When a climbing robot swings one of its track units, this shaft carries the torque from a large gear outside the unit to a small idler inside it. Distances in mm from the inboard face of the unit's inner plate.

- Plates at 0 to 3 and 31 to 34. Each holds a bronze bush of 4 bore, with a flange 1 thick on the inside.
- Idler: 20 teeth, module 0.6, centre 11.1 from the shaft's axis, teeth at 4.4 to 10.4.
- Large gear, hub included: 35 to 44. Its 4 mm bore has a flat 1.5 from the axis, and a set screw bears on the shaft at 41.5. It must come off for service.
- Torque 1 N m, 1.5 peak, slow and intermittent.
- The bushes must also keep the shaft in place lengthwise.

Make ten a year.

The bushes limit the ends to 4 mm, and that decides the steel. At the flat 3.47 mm is left; taken as a round bar of that size, 1.5 N m gives about 180 MPa of shear. The pinion's teeth see 1.5 / 0.0051 = 294 N, or some 270 MPa in bending. I choose 42CrMo4.

The centre distance of 11.1 gives 17 teeth. Their root circle of 8.7 mm leaves room for a 7 mm body, so I cut them on the shaft itself and there is no joint to slip: turned in one piece, then hobbed.

Between the bushes the body is 7 mm thick and 25.8 long, which leaves 0.2 mm of end play against the flanges. The teeth are 6 wide and start 0.6 from the inner shoulder, which puts them opposite the idler. The outer end carries a flat from 35 to 44, for the gear's bore and its set screw.

CAD program (build123d, mm):

```python
"""Turn shaft."""

import math
from build123d import *

SLIP = 0.03
EDGE = 0.3  # lead-in on turned edges and fitting holes
PLATE_T = 3
W_INNER, PLATE_GAP = 70, 28
W_GAP = W_INNER + PLATE_T
W_OUTER = W_GAP + PLATE_GAP
W_FACE = W_OUTER + PLATE_T
BACKLASH = 0.08  # in modules, off each tooth
TURN_PINION = (0.6, 17)


def tip_d(gear):
    return gear[0] * (gear[1] + 2)


def polar(r, angle):
    return r * math.cos(math.radians(angle)), r * math.sin(math.radians(angle))


INNER_FACE, OUTER_FACE = 6, 4  # tooth widths
W_GEARS = W_FACE + 1
SHAFT_D, SHAFT_FLAT, SHAFT_BODY_D = 4, 1.5, 7  # the flat is measured from the axis
BUSH_FLANGE = 1
GEAR_HUB_L = 5


def sketch_of(edges):
    face = Face(Wire(edges))
    return Sketch([face if face.normal_at().Z > 0 else -face])


def rounded_edges(corners, closed=True):
    """Lines and arcs along corners (x, y, radius)."""
    points, turns = [Vector(*c[:2]) for c in corners], []
    for k, (p, corner) in enumerate(zip(points, corners)):
        if len(corner) < 3 or not corner[2]:
            turns.append((p, None, p))
            continue
        back, on = (points[k - 1] - p).normalized(), (points[(k + 1) % len(points)] - p).normalized()
        half = math.acos(back.dot(on)) / 2
        reach = corner[2] / math.tan(half)
        turns.append((p + back * reach, p + (back + on).normalized() * (corner[2] / math.sin(half) - corner[2]), p + on * reach))
    edges = []
    for k, (start, middle, end) in enumerate(turns):
        if middle is not None:
            edges.append(Edge.make_three_point_arc(start, middle, end))
        after = turns[(k + 1) % len(turns)][0]
        if (closed or k + 1 < len(turns)) and (after - end).length > 1e-6:
            edges.append(Edge.make_line(end, after))
    return edges


def rounded(corners):
    return sketch_of(rounded_edges(corners))


def stepped(steps, way, edge):
    """Points (r, z) along steps (diameter, length). way: 1 outside, where proud corners are chamfered, -1 in a bore."""
    points, z = [], 0
    for k, (d, length) in enumerate(steps):
        drops = ((d - steps[i][0]) * (way > 0) if 0 <= i < len(steps) else math.inf for i in (k - 1, k + 1))
        first, last = (min(edge, length / 3, drop / 4) if d and drop > 1.01 else drop / 2 if 0 < drop < 0.9 else 0 for drop in drops)
        points += [(d / 2 - way * first, z), (d / 2, z + first), (d / 2, z + length - last), (d / 2 - way * last, z + length)]
        z += length
    return [p for k, p in enumerate(points) if not k or math.dist(p, points[k - 1]) > 1e-6]


def lathe_section(outside, bore=0, edge=EDGE):
    """Half section of a turned piece, from z = 0. The bore is one diameter or a list of steps."""
    inside = bore if isinstance(bore, list) else [(bore, sum(length for _, length in outside))]
    return Plane.XZ * rounded(stepped(outside, 1, edge) + stepped(inside, -1, edge)[::-1])


def tooth_gaps(gear):
    """The gaps of an involute gear that has a tooth on +X."""
    m, z = gear
    pitch, pressure = m * z / 2, math.radians(20)
    base, root, past = pitch * math.cos(pressure), pitch - 1.25 * m, pitch + 1.1 * m
    involute = lambda r: math.tan(a := math.acos(min(base / r, 1))) - a
    flank = lambda r, side: polar(r, 180 / z + side * math.degrees((math.pi / 2 + BACKLASH) / z - involute(pitch) + involute(r)))
    low = base if base > root + 0.1 * m else root
    edges = [Edge.make_three_point_arc(flank(past, 1), polar(past, 180 / z), flank(past, -1)), Edge.make_line(flank(root, -1), flank(root, 1))]
    for side in (-1, 1):
        edges.append(Edge.make_three_point_arc(flank(low, side), flank(pitch, side), flank(past, side)))
        if low > root:
            edges.append(Edge.make_line(flank(root, side), flank(low, side)))
    gap = sketch_of(edges).face()
    return Sketch([Rot(0, 0, 360 * k / z) * gap for k in range(z)])


def block(x0, x1, y0, y1, r=0):
    return rounded([(x0, y0, r), (x1, y0, r), (x1, y1, r), (x0, y1, r)])


def cut(sketch, z, depth):
    """Takes a sketch away from height z upward."""
    extrude(Pos(0, 0, z) * sketch, depth, dir=(0, 0, 1), mode=Mode.SUBTRACT)


def length_of(steps):
    return sum(length for _, length in steps)


JOURNAL_D, SHOULDER = SHAFT_D - SLIP, PLATE_T + BUSH_FLANGE + 0.1
SHOULDERS = PLATE_GAP - 2 * BUSH_FLANGE - 0.2
GEARS_Z = W_GEARS - W_INNER
TURN_SHAFT = [(JOURNAL_D, SHOULDER), (SHAFT_BODY_D, 0.6), (tip_d(TURN_PINION), INNER_FACE), (SHAFT_BODY_D, SHOULDERS - INNER_FACE - 0.6),
              (JOURNAL_D, GEARS_Z + OUTER_FACE + GEAR_HUB_L - SHOULDER - SHOULDERS)]
steps = TURN_SHAFT
gear = TURN_PINION

with BuildPart() as shaft:
    revolve(lathe_section(steps), Axis.Z)
    cut(tooth_gaps(gear), length_of(steps[:2]), INNER_FACE)
    cut(block(SHAFT_FLAT - SLIP / 2, SHAFT_D, -SHAFT_D, SHAFT_D), GEARS_Z, length_of(steps) - GEARS_Z)

result = shaft.part
```
